A vibrating parts feeder of about 130 kg, stand included, stands on four uprights, 160 of them a year. Heights are from the floor: below, each upright rests on a 12 mm steel pad, 50 mm square, whose top is at 66 mm and which takes a levelling foot; above, a 3 mm plate closes it at 660 mm. Horizontal 40 mm square tubes are welded to it from two sides, centred at 175 and 640 mm. Someone may lean on the stand with 300 N, and on an uneven floor two uprights may carry everything.

The load itself is small. Two uprights sharing 130 kg take 640 N each, about 2 MPa in a 40 x 40 x 2 mm tube. Leaning is the harsher case: if the same two uprights take the 300 N, the 425 mm between the cross tubes gives each 150 x 425 / 2 = 32 N m, or about 9 MPa.

The section therefore follows the joints. A 40 mm square tube matches the cross tubes' width, so their sides lie flush with it and their square ends can be welded all round. It also leaves 5 mm of the pad showing on each side for the weld below. A 2 mm wall in S235 welds without burning through.

The upright is sawn to 591 mm, from the pad's top at 66 mm to the closing plate's underside at 657 mm. Both cuts are square, and it needs no holes.

CAD program (build123d, mm):

```python
"""Stand leg. It stands along z with its middle on the origin, which is 361.5 above the floor."""

from build123d import *

SHEET = 2
WALL = 3
STAND_TUBE = 40
STAND_TOP = 660
STAND_PAD = (50, 12, 54)


def tube(width, height, length, wall, radius, plane=Plane.YZ):
    """Rectangular hollow section about the origin, along the plane's normal."""
    with BuildSketch(plane) as section:
        RectangleRounded(width, height, radius)
        RectangleRounded(width - 2 * wall, height - 2 * wall, radius - wall, mode=Mode.SUBTRACT)
    extrude(section.sketch, length / 2, both=True)


LEG_Z = (STAND_PAD[2] + STAND_PAD[1], STAND_TOP - WALL)


def stand_tube(length, plane=Plane.YZ):
    tube(STAND_TUBE, STAND_TUBE, length, SHEET, 2 * SHEET, plane)


with BuildPart() as leg:
    stand_tube(LEG_Z[1] - LEG_Z[0], Plane.XY)

result = leg.part
```
